A small servo motor drives its gear train through this pinion, at up to 30,000 rpm in both directions and with up to 9 mN m. The motor shaft is 1.0 mm, with a 1.06 mm knurl from 2.1 to 3.4 mm above the motor's mounting face. The pinion meshes at 6.75 mm centres with a steel wheel of 36 teeth, module 0.3, 20° pressure angle and profile shift -0.48, which lies from 2.2 to 3.2 mm above the same face. Both turn in grease. The pinion must pass up through a round pocket 3.8 mm across that is closed at 3.6 mm, and 10,000 are needed each year.

The centres and the wheel settle the tooth count: 2 x 6.75 / 0.3 - 36 = 9. Nine plain teeth would be undercut at the root, so the profile is shifted by +0.48, which matches the wheel's shift and keeps the centres. The tips are shortened to 0.85 module so that they don't run to a point. That makes the pinion 3.5 mm across, 0.15 mm clear of the pocket all round.

It is turned from phosphor bronze rod and hobbed. Bronze runs well against the steel wheel, and it is soft enough for the plain 1.0 mm bore to flow round the shaft's knurl when pressed on. The knurl must carry 9 / 0.5 = 18 N at the bore. Under the tooth roots 0.62 mm of bronze remains. The face is 1.3 mm, the knurl's full length, and overlaps the 1.0 mm wheel on both sides, so small height errors cost no contact.

The part in OpenSCAD (millimetres):

```openscad
// Motor pinion. Its lower end is at z = 0, which is 2.1 mm above the motor's mounting face.

$fn = 96;
eps = 0.01;

pressure_angle = 20;
backlash = 0.01;  // each gear's teeth are this much thinner
gear_module = 0.3;
teeth = 9;
shift = 0.48;
addendum = 0.85;

tip_d = gear_module * (teeth + 2 * shift + 2 * addendum);
root_d = gear_module * (teeth + 2 * shift - 2.5);

motor_shaft_d = 1.0;
motor_pinion_face = 1.3;

flank_steps = 12;
tip_steps = 4;
root_steps = 24;

function polar(r, angle) = r * [cos(angle), sin(angle)];

function involute(angle) = tan(angle) * 180 / PI - angle;

// Half the angle that an involute tooth takes at radius r.
function half_tooth(r) =
    let (
        at_r = acos(min(gear_module * teeth / 2 * cos(pressure_angle) / r, 1)),
        thickness = gear_module * (PI / 2 + 2 * shift * tan(pressure_angle)) - backlash
    )
    thickness / (gear_module * teeth) * 180 / PI + involute(pressure_angle) - involute(at_r);

// A spur gear's outline with rounded roots, and a tooth on +X.
module gear_outline() {
    root = root_d / 2;
    tip = tip_d / 2;
    start = max(root + 0.4 * gear_module, gear_module * teeth / 2 * cos(pressure_angle));
    pitch = 360 / teeth;
    radii = [for (k = [0:flank_steps]) start + (tip - start) * k / flank_steps];
    tip_half = half_tooth(tip);

    // The root's arc passes through both feet and the root circle midway between them.
    gap_half = pitch / 2 - half_tooth(start);
    arc_x = (start * start - root * root) / (2 * (start * cos(gap_half) - root));
    arc_r = arc_x - root;
    arc_half = atan2(start * sin(gap_half), arc_x - start * cos(gap_half));

    tooth = concat(
        [for (r = radii) polar(r, -half_tooth(r))],
        [for (k = [1:tip_steps - 1]) polar(tip, tip_half * (2 * k / tip_steps - 1))],
        [for (k = [flank_steps:-1:0]) polar(radii[k], half_tooth(radii[k]))],
        [for (k = [1:root_steps - 1])
            let (a = arc_half * (2 * k / root_steps - 1))
            polar(arc_x, pitch / 2) + polar(arc_r, pitch / 2 + 180 - a)]
    );

    polygon([
        for (k = [0:teeth - 1], p = tooth)
            let (a = pitch * k)
            [p.x * cos(a) - p.y * sin(a), p.x * sin(a) + p.y * cos(a)]
    ]);
}

difference() {
    linear_extrude(motor_pinion_face)
        gear_outline();
    translate([0, 0, -eps])
        cylinder(d = motor_shaft_d, h = motor_pinion_face + 2 * eps);
}
```
